Floor and rear wall of a 230 V bench heater, carrying 3 kg of parts. Positions in mm from the housing's middle, at the floor's underside: x right, y back, z up.

- Housing: room 203×373; rear opening 166 wide, up to z 66, to be closed; six M4 screws at x ±90, y −150/0/155.
- Four M4 feet: x ±88, y −132/172.
- Heated tray on four standoffs: x ±54, y −42/133. Spills drip from it at x ±6, y −15, and cooling air enters there. The housing's gasket, squeezed by 1.6, presses the tray down with about 100 N, and the shut lid with 25 N.
- Supply: screws 62×74 apart about (42, −127). Relay: 47.6 apart about (−52, −78). Board: 72×56 about (−44, −141).
- Air duct: screws at (−22, 160) and (46, 160).
- Fan, 60 square, at x 12, z 35; screws 50×50 apart.
- Mains inlet at x 64, z 36, snapping into 27.5×47.5 in 1.5 sheet; terminals reach 32 inward and must stay dry.
- Mains and tray are earthed here.
- 2,000 a year.

The heated tray and the mains parts sit on this part, so it should be one stiff piece that can be earthed. I use 1.5 mm galvanised steel, which is the sheet the inlet snaps into. It is laser-cut and bent, so 2,000 a year need no press tool.

The feet stand 304 mm apart. With the parts' 30 N midway, a bare floor would sag 30 × 304³ / (48 × 210,000 × 55) = 1.5 mm along its length. Side flanges 12 mm high raise the 55 mm⁴ to about 1,370 and bring that below 0.1 mm. The 125 N of gasket and lid don't reach the feet, as the housing's six screws pull the floor up by as much. They bend it across, between the standoffs and the screws 36 mm further out. With 31 N on each standoff, even a strip only 60 mm wide (17 mm⁴), held by screws 180 mm apart, would give by 31 × 36² × (3 × 180 − 4 × 36) / (6 × 210,000 × 17) = 0.7 mm, for which the gasket's squeeze of 1.6 mm has room.

The rear panel is 174 mm wide and laps the housing's opening by 4 to 5 mm on each side. A tab of it bends inward over the inlet and reaches 40 mm, 8 mm past the terminals, so drips from above miss them.

Eight slots of 38 × 4 mm under the tray's front let room air in, and two of them lie under the drips. Further slots under the board and in the panel air the electronics. The fan's grille also has 4 mm slots, too narrow for a finger. Two 4 mm holes take earth studs.

The part in build123d (millimetres):

```python
"""Chassis. The part's z is 0 at the floor's underside, but FLOOR_Z, PANEL_Z and the heights in FAN_AT, INLET_AT and PANEL_VENT_AT count from the bench, 10 mm lower."""

from build123d import *

FRONT_R = 30
PILLAR_X = 90
PILLAR_YS = (-150, 0, 155)
TRAY_YS = (-49, 139)
FINS = 16
FIN_PITCH = 6.2
STANDOFFS, STANDOFF_HOLE = [(x, y) for x in (-54, 54) for y in (-42, 133)], 3.9
SHEET, FLOOR_Z, CHASSIS_X, CHASSIS_FRONT, FLANGE_H, FLANGE_YS = 1.5, 10, 101, -186, 12, (-150, 168)
PANEL_Y, PANEL_X, PANEL_Z = 185, 87, 78
SUPPLY_AT = (42, -127)
SUPPLY_PITCH = (74, 62)
RELAY_AT, RELAY_PITCH = (-52, -78), 47.6
BOARD_AT = (-44, -141)
BOARD_PITCH = (72, 56)
FAN_AT = (12, 45)
FAN = 60
FAN_T = 25
FAN_PITCH = 50
DUCT_YS = (TRAY_YS[1] + 0.5, PANEL_Y - SHEET - FAN_T - 0.5)
DUCT_SCREW_X = 34
INLET_AT, INLET_CUT = (64, 46), (27.5, 47.5)  # IEC 60320 C14 with fuse and switch
CANOPY_XS, CANOPY_L = (46, 84), 40  # a tab of the rear panel, bent over the inlet and its terminals
PANEL_VENT, PANEL_VENT_AT = (24, 4), (-55, 58)
VENT, VENT_Y, VENT_PITCH, BOARD_VENT_Y, GRILLE_PITCH = (38, 4), -28, 10, -162, 6
FEET = [(x, y) for x in (-88, 88) for y in (-132, 172)]
EARTH_STUDS = (86, 128), (12, -64)
CLINCH_HOLE = 4.2  # for the board's self-clinching M3 standoffs


def grid(pitch, at=(0, 0)):
    return [(at[0] + i * pitch[0] / 2, at[1] + j * pitch[1] / 2) for i in (-1, 1) for j in (-1, 1)]


def outline(half, front, rear, front_r, rear_r):
    with BuildSketch() as plan:
        with Locations((0, (front + rear) / 2)):
            Rectangle(2 * half, rear - front)
        corners = plan.vertices().group_by(Axis.Y)
        fillet(corners[0], front_r)
        fillet(plan.vertices().group_by(Axis.Y)[-1], rear_r)
    return plan.sketch


def upstand(height, t):
    """Section of a flange bent up at a radius of one thickness; the bend starts at the origin, on the underside."""
    with BuildSketch() as section:
        with Locations((0, 2 * t)):
            Circle(2 * t)
            Circle(t, mode=Mode.SUBTRACT)
        Rectangle(2 * t, 2 * t, align=Align.MIN, mode=Mode.INTERSECT)
        with Locations((t, 2 * t)):
            Rectangle(t, height - 2 * t, align=Align.MIN)
    return section.sketch


PILLARS = [(x, y) for x in (-PILLAR_X, PILLAR_X) for y in PILLAR_YS]
SUPPLY_SCREWS, RELAY_SCREWS = grid(SUPPLY_PITCH[::-1], SUPPLY_AT), [(RELAY_AT[0] + s * RELAY_PITCH / 2, RELAY_AT[1]) for s in (-1, 1)]
DUCT_SCREWS = [(FAN_AT[0] + s * DUCT_SCREW_X, DUCT_YS[1] + 2.2) for s in (-1, 1)]


def floor_plan():
    """The flat floor of the chassis, up to where its three bends begin."""
    x, y = CHASSIS_X - 2 * SHEET, PANEL_Y - 2 * SHEET
    with BuildSketch() as plan:
        add(outline(x, CHASSIS_FRONT, y, FRONT_R - 5, 8))
        with Locations(*PILLARS):
            Circle(2.25, mode=Mode.SUBTRACT)
        with Locations(*STANDOFFS):
            Circle(STANDOFF_HOLE / 2, mode=Mode.SUBTRACT)
        with Locations(*SUPPLY_SCREWS, *DUCT_SCREWS):
            Circle(1.75, mode=Mode.SUBTRACT)
        with Locations(*grid(BOARD_PITCH, BOARD_AT)):
            Circle(CLINCH_HOLE / 2, mode=Mode.SUBTRACT)
        with Locations(*EARTH_STUDS):
            Circle(2, mode=Mode.SUBTRACT)
        with Locations(*RELAY_SCREWS, *FEET):
            Circle(2.7, mode=Mode.SUBTRACT)
        with Locations((0, VENT_Y)), GridLocations(2 * FIN_PITCH, 0, FINS // 2, 1):  # air comes in at the front of the fins
            SlotOverall(*VENT, rotation=90, mode=Mode.SUBTRACT)
        with Locations((BOARD_AT[0], BOARD_VENT_Y)), GridLocations(VENT_PITCH, 0, 6, 1):  # and under the board, where the buzzer is heard
            SlotOverall(*VENT, rotation=90, mode=Mode.SUBTRACT)
    return plan.sketch


def panel_openings():
    """Cut-outs of the rear panel, in x and z."""
    with BuildSketch() as openings:
        with Locations(INLET_AT):
            RectangleRounded(*INLET_CUT, 1)
        with Locations(*grid((FAN_PITCH, FAN_PITCH), FAN_AT)):
            Circle(2.6)
        with Locations(PANEL_VENT_AT), GridLocations(VENT_PITCH, 0, 5, 1):  # warm air leaves here, as room air comes in under the board
            SlotOverall(*PANEL_VENT, rotation=90)
        for x in range(-4 * GRILLE_PITCH, 5 * GRILLE_PITCH, GRILLE_PITCH):
            with Locations((FAN_AT[0] + x, FAN_AT[1])):
                SlotOverall(round(2 * ((FAN / 2 - 2) ** 2 - x ** 2) ** 0.5), VENT[1], rotation=90)
    return openings.sketch


with BuildPart() as chassis:
    with BuildSketch():
        add(floor_plan())
    extrude(amount=SHEET)
    with BuildSketch(Plane.XZ.offset(-FLANGE_YS[1])):
        with Locations((CHASSIS_X - 2 * SHEET, 0)):
            add(upstand(FLANGE_H, SHEET))
        mirror(about=Plane.YZ)
    extrude(amount=FLANGE_YS[1] - FLANGE_YS[0])
    with BuildSketch(Plane.YZ):
        with Locations((PANEL_Y - 2 * SHEET, 0)):
            add(upstand(PANEL_Z - FLOOR_Z, SHEET))
    extrude(amount=PANEL_X, both=True)
    with BuildSketch(Plane.YZ.offset(CANOPY_XS[0])):
        with Locations(Location((PANEL_Y, PANEL_Z - FLOOR_Z), 90)):
            add(upstand(CANOPY_L, SHEET))
    extrude(amount=CANOPY_XS[1] - CANOPY_XS[0])
    with BuildSketch(Plane.XZ.offset(-PANEL_Y)):
        with Locations((0, -FLOOR_Z)):
            add(panel_openings())
    extrude(amount=SHEET, mode=Mode.SUBTRACT)

result = chassis.part
```
